An aluminium piston must not touch its aluminium cylinder. This part keeps them apart at the piston's head.

- Cylinder bore: Ø128 mm, anodised and greased.
- Piston head: Ø127.2 mm, with a groove 8.3 mm wide and Ø124.6 mm at its floor.
- Side load up to 3 kN, when the air pushes against a stuck valve.
- Stroke about 42 mm at 25 mm/s, some 50 cycles a day.
- Temperature -20 to +80 °C; it must not bind when hot.
- It goes on over the head by hand, and a fitter must be able to change it without tools.
- It does not seal.
- Yearly need: 6,000.

A closed ring could not pass the 127.2 mm head and drop into a 124.6 mm groove, so the band is split and springs in. Acetal is springy enough for that and slides on greased anodising. It is injection moulded through two gates, which halves the distance the plastic must flow round the thin ring.

The band is 1.6 mm thick in a radial space of 1.7 mm. It is 8.0 mm wide in the 8.3 mm groove, so it can move and swell. The load gives 3,000 / (128 × 8) = 2.9 MPa, which is light for acetal.

Heat decides the split. From 20 to 80 °C acetal grows about 2 mm more than aluminium round this circumference. The gap is 5 mm, so the ends never meet and the band cannot jam in the bore.

Inside and outside both lean by 0.65° so that it leaves the mould. The wall stays even, and the play in the bore runs from almost nothing at one edge to 0.1 mm at the other.

The part in FreeCAD (millimetres):

```python
"""Guide band."""

import math

import FreeCAD as App
import Part
from FreeCAD import Vector

BAND_GROOVE = (15.3, 8.3, 124.6)
BAND_T, BAND_PLAY, BAND_DRAFT = 1.6, 0.3, 0.65  # split bearing bands
BAND_GAP = 5


def tan(degrees):
    return math.tan(math.radians(degrees))


def turned(profile):
    """A solid of revolution from (radius, height) corners."""
    points = [Vector(r, 0, z) for r, z in profile]
    face = Part.Face(Part.makePolygon(points + points[:1]))
    return face.revolve(Vector(0, 0, 0), Vector(0, 0, 1), 360)


def band_core(seat):
    """Inner radius at the bottom and at the top, and width, of the band for a groove."""
    width = seat[1] - BAND_PLAY
    return seat[2] / 2 + width * tan(BAND_DRAFT), seat[2] / 2, width


def rectangle(x, length, width, z):
    """A rectangular wire centred on (x, 0) at height z."""
    a, b = length / 2, width / 2
    points = [Vector(x - a, -b, z), Vector(x + a, -b, z), Vector(x + a, b, z), Vector(x - a, b, z)]
    return Part.makePolygon(points + points[:1])


seat = BAND_GROOVE
gap = BAND_GAP

bottom, top, width = band_core(seat)
band = turned([(bottom, 0), (bottom + BAND_T, 0), (top + BAND_T, width), (top, width)])
spread = 2 * width * tan(2 * BAND_DRAFT)
slot = Part.makeLoft(
    [
        rectangle(-top, 6 * BAND_T, gap, 0),
        rectangle(-top, 6 * BAND_T + spread, gap + spread, width),
    ],
    True,
    True,
)

result = band.cut(slot)
Part.show(result)
```
